- The middle shaft of a two-stage belt drive: 1,000 rpm, both ways, up to 0.19 N m.
- Datum: rear face of the rear bearing; distances run forward.
- Rear bearing: 6 mm bore, from 0 to 6 mm.
- Large pulley: 8 mm bore, from 11 to 24.7 mm. Two M3 set screws, 90 degrees apart, press on the shaft at 21.7 mm.
- Pinion: plain 5.03 mm bore, from 26 to 41.5 mm, slid on from the front. It must turn with the shaft, and nothing may pass through its teeth.
- Front bearing: 5 mm bore, from 41.5 to 46.5 mm.
- Belt loads: up to 125 N at 32.7 mm, 20 N at 13.6 mm.
- Laboratory air, 300 a year.

The shaft is thickest in the middle, with an 8 mm body for the large pulley. It steps down to 6 mm for the rear bearing, and to 5 mm for the pinion and front bearing. The shoulder at 26 mm stops the pinion.

With no pin allowed, the pinion needs a grip inside its bore. I roll a straight knurl of 5.12 mm over the first 6 mm of its seat. It is 0.09 mm larger than the 5.03 mm bore and bites into it, while the ground part ahead of it centres the pinion. Two flats, 0.5 mm deep, take the set screws, so their burrs can't jam the pulley.

The bearing centres are 41 mm apart, so the tightest belt bends the 5 mm section with 125 × 29.7 × 11.3 / 41 = 1,020 N mm, or 83 MPa. Stainless 303 bears that in rotation and turns cleanly. The body and journals are ground in one holding, so that they run true to each other.

The part in CadQuery (millimetres):

```python
"""Countershaft, along z, which points forward; z = 0 lies 2 mm forward of the rear bearing's rear face."""

import cadquery as cq

MOTOR_PLATE_T = 4
BAY = 36
BEARING_PLATE_T = 5
X_BEARING_PLATE = MOTOR_PLATE_T + BAY
X_MOUNT = X_BEARING_PLATE + BEARING_PLATE_T
LEAD_IN = 0.3  # chamfer on the shaft's ends
X_FACE1 = 8
X_FACE2 = 24
WHEEL_SCREW_Z = 11.7
SET_SCREW_ANGLES = (0, 90)
B626 = (6, 19, 6, 10.2)
B625 = (5, 16, 5, 8.5)
JOURNAL_PRESS = 0.005  # k5; the outer rings slide in H7 seats
BEARING_PROUD = 2  # the rear bearing and the shaft start this far behind z = 0
SHIM_625 = (10, 15.9, 0.5)  # bore, outside, thickness: a DIN 988 shim ahead of the front bearing
X_FRONT_625 = X_MOUNT - SHIM_625[2] - B625[2]
COUNTER_D = 8
SHAFT_FLAT = 0.5
FLAT_L = 6
KNURL_D = 5.12
KNURL_L = 6
JOURNAL_626, JOURNAL_625 = [sizes[0] + JOURNAL_PRESS for sizes in (B626, B625)]
COUNTER_STEPS = [(JOURNAL_626, B626[2] - BEARING_PROUD), (COUNTER_D - 0.02, X_FACE2), (KNURL_D, X_FACE2 + KNURL_L), (JOURNAL_625, X_FRONT_625 + B625[2])]
X_COUNTER_SCREWS = X_FACE1 + WHEEL_SCREW_Z

shaft = cq.Workplane("XY")
start = -BEARING_PROUD
for d, end in COUNTER_STEPS:
    shaft = shaft.union(cq.Workplane("XY", origin=(0, 0, start)).circle(d / 2).extrude(end - start))
    start = end
shaft = shaft.faces("<Z or >Z").edges().chamfer(LEAD_IN)

flat = (
    cq.Workplane("XY")
    .box(2 * SHAFT_FLAT, COUNTER_D, FLAT_L, centered=(False, True, True))
    .translate((COUNTER_D / 2 - SHAFT_FLAT, 0, X_COUNTER_SCREWS))
)
for angle in SET_SCREW_ANGLES:
    shaft = shaft.cut(flat.rotate((0, 0, 0), (0, 0, 1), angle))

result = shaft
```
